When a robot arm overruns toward its base, it hits a polyurethane buffer. This part holds the buffer on the base's deck. Datum: the axis of the first deck screw at the deck's surface; "forward" means toward the arm's tip.

- Deck: two M10 x 25 screws from below, the second 22 mm behind the first; 16 mm of each stands above the deck. The space below must stay dry when the deck is hosed.
- Buffer: 40 mm across, with an M8 stud 10 mm long. Its seat's centre is 30 mm forward and 15 mm up, in the screws' plane, facing forward and up at 45°.
- Load: up to 14 kN straight into the buffer, rarely.
- Room: the arm's lug sweeps a 101 mm radius about an axis 140 mm above the first screw.

Quantity: 1,200 a year.

The impact runs down and backward at 45°. From the seat's centre it meets the deck 15 mm ahead of the first screw, inside a sole that reaches 43 mm forward and 36 mm back. So the block is pressed on to the deck and doesn't tip. What remains is 9.9 kN of push along the deck, which the screws' clamping and the downward half of the blow resist by friction.

I mill the profile from 6061 flat bar: a wedge 79 mm long, 42 mm wide and 34 mm high, 5 mm under the sweeping lug. The sloping face takes the buffer, with an M8 thread 12 mm deep.

The sole has two M10 threads, 19 mm deep and blind, so no water comes in from above. Round each thread a groove 2.4 mm wide and 1.35 mm deep takes an O-ring of 1.8 mm cord. It is squeezed by a quarter when the block sits metal to metal on the deck.

The model, in FreeCAD:

```python
"""Buffer block. The origin lies on the drive axis, about which the arm turns, 140 above the deck.
x runs backward, y up and z along that axis; the first deck screw's axis meets the deck at (0, -140, 11)."""

import math
import FreeCAD as App
import Part
from FreeCAD import Vector

PITCH = {3: 0.5, 4: 0.7, 5: 0.8, 6: 1, 8: 1.25, 10: 1.5, 12: 1.75, 16: 1.5, 21: 1, 25: 1, 27: 1}  # from M16 up these are fine threads
Y = Vector(0, 1, 0)


def polar(radius, angle):
    return radius * math.cos(math.radians(angle)), radius * math.sin(math.radians(angle))


PIVOT_RADIUS, PIVOT_HEIGHT = 120, 245
DECK_Z = 105
ARM_PLANE = 11  # the middle of the arm's root, along the drive axis
BUFFER_BOLTS = [(ARM_PLANE, -120), (ARM_PLANE, -98)]
FLOOR_Y = DECK_Z - PIVOT_HEIGHT
BUFFER, BUFFER_AT, BUFFER_SLOPE = (40, 30, 10), (-30, -125), 45  # toward the base the arm itself meets a buffer on the deck: diameter, height, stud
BUFFER_BLOCK = (36, -106, 42)  # rear, top, wide
BLOCK_RING, BLOCK_GROOVE = (14, 1.8), (2.4, 1.35)  # an O-ring round each of the block's screws seals the deck: bore, cord; its groove: wide, deep


def tapped_hole(mouth, out, d, depth):
    """The space of a tapped hole in a face that looks along `out`; depth is the thread's."""
    core = round(d - PITCH[d], 1) / 2
    runout = 3 * PITCH[d]
    thread = Part.makeCylinder(d / 2, depth, mouth, -out)
    drill = Part.makeCylinder(core, runout, mouth - out * depth, -out)
    point = Part.makeCone(core, 0, 0.6 * core, mouth - out * (depth + runout), -out)
    return thread.multiFuse([drill, point]).removeSplitter()


def ring(outside, inside, depth, mouth, out):
    outer = Part.makeCylinder(outside / 2, depth, mouth, -out)
    return outer.cut(Part.makeCylinder(inside / 2, depth, mouth, -out))


def rounded(corners, radii, z):
    """A polygon with a radius at each corner."""
    points = [Vector(x, y, z) for x, y in corners]
    arcs = []
    for i, (corner, radius) in enumerate(zip(points, radii)):
        back = (points[i - 1] - corner).normalize()
        ahead = (points[(i + 1) % len(points)] - corner).normalize()
        half = back.getAngle(ahead) / 2
        reach = radius / math.tan(half)
        middle = corner + (back + ahead).normalize() * (radius / math.sin(half) - radius)
        arcs.append((corner + back * reach, middle, corner + ahead * reach))
    edges = []
    for i, arc in enumerate(arcs):
        edges.append(Part.LineSegment(arcs[i - 1][2], arc[0]).toShape())
        edges.append(Part.Arc(*arc).toShape())
    return Part.Face(Part.Wire(edges))


def lean(length, angle):
    return abs(length) * math.tan(math.radians(angle))


def buffer_outline(z):
    (x, y), (rear, top, _), toe = BUFFER_AT, BUFFER_BLOCK, FLOOR_Y + 2
    front, crest = x - lean(y - toe, 90 - BUFFER_SLOPE), x + lean(top - y, 90 - BUFFER_SLOPE)
    return rounded([(front, FLOOR_Y), (rear, FLOOR_Y), (rear, top), (crest, top), (front, toe)], [1, 1, 4, 2, 1], z)


part = buffer_outline(ARM_PLANE - BUFFER_BLOCK[2] / 2).extrude(Vector(0, 0, BUFFER_BLOCK[2]))

for z, x in BUFFER_BOLTS:
    mouth = Vector(x + PIVOT_RADIUS, FLOOR_Y, z)
    part = part.cut(tapped_hole(mouth, -Y, 10, 19))
    part = part.cut(ring(BLOCK_RING[0] + 2 * BLOCK_GROOVE[0], BLOCK_RING[0], BLOCK_GROOVE[1], mouth, -Y))

buffer_seat = Vector(*BUFFER_AT, ARM_PLANE)
buffer_axis = Vector(*polar(1, 90 + BUFFER_SLOPE), 0)
part = part.cut(tapped_hole(buffer_seat, buffer_axis, 8, BUFFER[2] + 2))

result = part
Part.show(result)
```
